Sheet frames inside a small boat meet the hull, and each other, edge to face. A 6 mm edge alone gives too little bond, so a joining piece is needed in the corner.

- Both faces are flat ASA and stand at 90°. The boat's skins are formed from 4 and 5 mm ASA sheet.
- Worst place: a web that carries an outboard's thrust. Full astern that is 350 N, acting 285 mm below the lower of two joints, which are 170 mm apart. The lower joint is pulled off its frame with 350 × 455/170, or about 940 N.
- The bilge is damp, and the hull warms by 40 °C in the sun.
- 20 per boat, so 400 a year.

An angle that laps both faces turns the edge joint into two glued areas. I cut it from offcuts of the 4 mm skin sheet and bend it hot over a form. It costs little material and expands with its neighbours.

Legs of 35 mm and a length of 100 mm leave 27 × 100 mm of flat bond on each leg, beyond the bend's 8 mm outer radius. Under 940 N the bond along the web is sheared with 0.35 MPa.

The other leg is bent, because the pull acts about 6 mm from where its bond begins. That gives 940 × 6 = 5,640 N mm on a section of 267 mm³, or 21 MPa, about half of what ASA bears. The inside radius equals the sheet's thickness, which suits hot bending.

The pull also peels the leg off the frame, with 940/100, or 9.4 N per mm of its length, and glue is weak in peel. So the tab must not carry the pull alone: the web's 6 mm edge has to be glued to the frame as well. Over the tab's 100 mm that edge takes 940 N on 600 mm², or 1.6 MPa in plain tension, which a methacrylate adhesive bears easily. Alone, the edge would still be too little: a knock on the web's side bends a joint only 6 mm wide, and can crack it open. With the tab's leg beside it, the web's foot is 41 mm wide.

The part in FreeCAD (millimetres):

```python
"""Frame tab."""

import math
import FreeCAD as App
import Part
from FreeCAD import Vector

TAB_LEG = 35
TAB_T = 4
TAB_L = 100


def make_frame_tab():
    """An angle that laps a frame onto the skin. Its corner lies along z, one leg on y = 0, and the other on x = 0."""
    inner = TAB_T
    outer = inner + TAB_T
    bend = outer  # x and y of the bend's axis
    z = -TAB_L / 2

    outer_mid = bend - outer * math.sqrt(0.5)
    inner_mid = bend - inner * math.sqrt(0.5)

    p1 = Vector(TAB_LEG, 0, z)
    p2 = Vector(bend, 0, z)
    p3 = Vector(0, bend, z)
    p4 = Vector(0, TAB_LEG, z)
    p5 = Vector(TAB_T, TAB_LEG, z)
    p6 = Vector(TAB_T, bend, z)
    p7 = Vector(bend, TAB_T, z)
    p8 = Vector(TAB_LEG, TAB_T, z)

    section = Part.Wire([
        Part.LineSegment(p1, p2).toShape(),
        Part.Arc(p2, Vector(outer_mid, outer_mid, z), p3).toShape(),
        Part.LineSegment(p3, p4).toShape(),
        Part.LineSegment(p4, p5).toShape(),
        Part.LineSegment(p5, p6).toShape(),
        Part.Arc(p6, Vector(inner_mid, inner_mid, z), p7).toShape(),
        Part.LineSegment(p7, p8).toShape(),
        Part.LineSegment(p8, p1).toShape(),
    ])
    return Part.Face(section).extrude(Vector(0, 0, TAB_L))


result = make_frame_tab()
Part.show(result)
```
